A motor's rear foot bolts sit in pockets in the sides of its housing. Each pocket needs a closure that a fitter can pull out and push back without tools.

- Pocket mouth: 72 x 49 mm, corner radius 8 mm, straight for 7 mm.
- A groove runs round the mouth. It starts 2.5 mm below the housing's side face and is 3 mm wide and 1 mm deep.
- An M10 foot bolt stands upright at the middle of the pocket's length, 15 mm behind the side face, in an 11.5 mm hole. Its washer, 20 mm across and 2 mm thick, lies level with the pocket's lower edge, so its rim comes within 5 mm of the side face.
- The machine bed lies 8 mm below the pocket's lower edge.
- Nothing may stand out more than 10 mm from the side face.
- It must stay in place under vibration and keep out dirt and spray, in warm workshop air.
- Two go on each motor: 2,000 a year.

Pulling out and snapping in by hand asks for something that stretches, so the cap is moulded in EPDM rubber with walls of about 2 mm. The rubber also gives enough for the bead to be pulled out of the mould.

The skirt is 6.5 mm deep, short of the 7 mm mouth. Near the face it is 0.3 mm a side larger than the pocket, so it is squeezed and seals. A bead stands 0.8 mm out, starts 2.5 mm down and snaps into the 1 mm groove. Below the bead the skirt tapers at 24 degrees and ends about 0.6 mm a side smaller than the mouth, which leads it in.

The outer cover is 84 x 64 mm. It laps the pocket's lower edge by 7.5 mm, which clears the bed by 0.5 mm. It rises 6 mm, with a thin sloping edge.

A skirt of full depth all round does not seat over a fitted bolt: its lower wall reaches 6.5 mm in and strikes the washer's rim at 5 mm, which is 1.5 mm too soon, or 2.5 mm when bolt and washer sit 1 mm outward in their holes. The skirt below the bead is therefore cut away over the middle 20 mm of both long sides, so that the cap fits either way up. There it ends 3.3 mm in, at least 0.7 mm clear of the washer. The cut also takes the taper that leads the bead in, and a square bead would catch on the mouth, so the bead is left off over the same 20 mm. Instead the skirt tapers there at 24 degrees from the squeezed band, 0.3 mm proud at 2.5 mm, to just inside the mouth at 3.3 mm. The squeezed band stays whole, and the bead still holds over four fifths of its way round.

The part in CadQuery (millimetres):

```python
"""Pocket cap. Closes a foot-bolt pocket; its rubber skirt is squeezed into the pocket's mouth, where its bead snaps in."""

import cadquery as cq

POCKET_L = 72
POCKET_H = 49
POCKET_R = 8
POCKET_CAP_L, POCKET_CAP_H, POCKET_CAP_R, POCKET_CAP_RISE, POCKET_CAP_WALL = 84, 64, 12, 6, 2
SKIRT_L, SKIRT_GRIP = 6.5, 0.3
BEAD = 0.8
BEAD_START = 2.5
BEAD_LAND = 0.8
NOTCH_W = 20  # in both long sides of the skirt, for the foot bolt's washer


def rounded_rect(length, height, radius, z=0):
    outline = cq.Sketch().rect(length, height).vertices().fillet(radius)
    return cq.Workplane("XY", origin=(0, 0, z)).placeSketch(outline)


wall, flank, land = POCKET_CAP_WALL, 25, 1.2
cap = (
    rounded_rect(POCKET_CAP_L, POCKET_CAP_H, POCKET_CAP_R)
    .extrude(land, taper=2)
    .faces(">Z")
    .wires()
    .toPending()
    .extrude(POCKET_CAP_RISE - land, taper=flank + 5)
    .faces(">Z")
    .edges()
    .fillet(2)
)
cap = cap.cut(
    rounded_rect(POCKET_CAP_L - 2.2 * wall, POCKET_CAP_H - 2.2 * wall, POCKET_CAP_R - 1.1 * wall)
    .extrude(POCKET_CAP_RISE - wall, taper=flank)
)

band = rounded_rect(POCKET_L + 2 * SKIRT_GRIP, POCKET_H + 2 * SKIRT_GRIP, POCKET_R + SKIRT_GRIP, -BEAD_START)
cap = cap.union(band.extrude(POCKET_CAP_RISE - wall + BEAD_START))

bead = rounded_rect(POCKET_L + 2 * BEAD, POCKET_H + 2 * BEAD, POCKET_R + BEAD, -BEAD_START - BEAD_LAND)
cap = cap.union(bead.extrude(BEAD_LAND))
cap = cap.union(bead.extrude(BEAD_START + BEAD_LAND - SKIRT_L, taper=24))

cap = cap.cut(
    cq.Workplane("XY", origin=(0, 0, -SKIRT_L))
    .rect(NOTCH_W, POCKET_CAP_H)
    .extrude(SKIRT_L - BEAD_START)
)
cap = cap.union(band.extrude(-BEAD_LAND, taper=24))  # leads the squeezed band in where the notches take the bead

cap = cap.cut(
    rounded_rect(POCKET_L - 2 * wall, POCKET_H - 2 * wall, POCKET_R - wall, -SKIRT_L)
    .extrude(POCKET_CAP_RISE - wall + SKIRT_L, taper=1)
)

result = cap
```
